The front of a mower's deck must let tall grass in and keep stones from flying out. A row of free-hanging flaps does this. You design the standard one: six per machine, 3,600 a year. A single 39 mm closing flap fills the rest of the row.

They hang side by side on one 8 mm rod between the deck's side walls, which are 535 mm apart inside. The walls' lower edges are 95 mm below the rod's axis, and the flaps should reach just as far. Each must swing by itself, fall back under its own weight, and not jam against its neighbour when grass or grit gets in. There is no grease on the rod.

Each flap is a leaf with its own hinge, cut and curled from one piece of 2 mm DC01. At roughly 0.14 kg it falls back by itself.

The top edge is curled through 270 degrees into a knuckle with a 9 mm bore. That leaves 1 mm on the rod, so grit does not lock it.

The knuckle is 80.5 wide. Six of them and the 39 piece take 522 of the 535 mm, so the row stays full but loose. Below the first few millimetres the leaf narrows to 74.5, which leaves at least 6 mm between neighbours. With its play on the rod a flap can lean by about 1 mm at the bottom, so two leaves cannot meet. If all 13 mm of the row's slack gathers at one place, the gap there opens to about 19 mm, so what stones get through is to be tested.

The leaf ends 95 below the rod's axis, level with the side walls. Its lower corners have a 2 mm radius.

The model, in OpenSCAD:

```openscad
// Flap.

$fn = 96;

SKIRT_H = 109;
FLAP_Z = -14;
FLAP_T = 2;
FLAP_BORE = 9;
FLAP_CURL = 270;
FLAP_W = 80.5;
FLAP_GAP = 6;

width = FLAP_W;

// Points of an arc around the origin, from angle a to angle b.
function arc(r, a, b) =
    let (n = ceil($fn * abs(b - a) / 360))
    [for (i = [0:n]) r * [cos(a + (b - a) * i / n), sin(a + (b - a) * i / n)]];

// The leaf's outline, hanging down from y = 0, with its lower corners rounded.
module leaf(width, length, r) {
    hull() {
        translate([-width / 2, -length / 2])
            square([width, length / 2]);
        for (side = [-1, 1])
            translate([side * (width / 2 - r), r - length])
                circle(r);
    }
}

// Section of the curl around the pin, with the full-width strip below it.
module curl(r, t, angle, strip) {
    polygon(concat(
        arc(r + t, 180, 180 - angle),
        arc(r, 180 - angle, 180),
        [[-r, -strip], [-r - t, -strip]]
    ));
}

union() {
    translate([-FLAP_BORE / 2 - FLAP_T, 0, 0])
        rotate([90, 0, 90])
            linear_extrude(FLAP_T)
                leaf(width - FLAP_GAP, SKIRT_H + FLAP_Z, 2);

    rotate([90, 0, 0])
        linear_extrude(width, center = true)
            curl(FLAP_BORE / 2, FLAP_T, FLAP_CURL, 6);
}
```
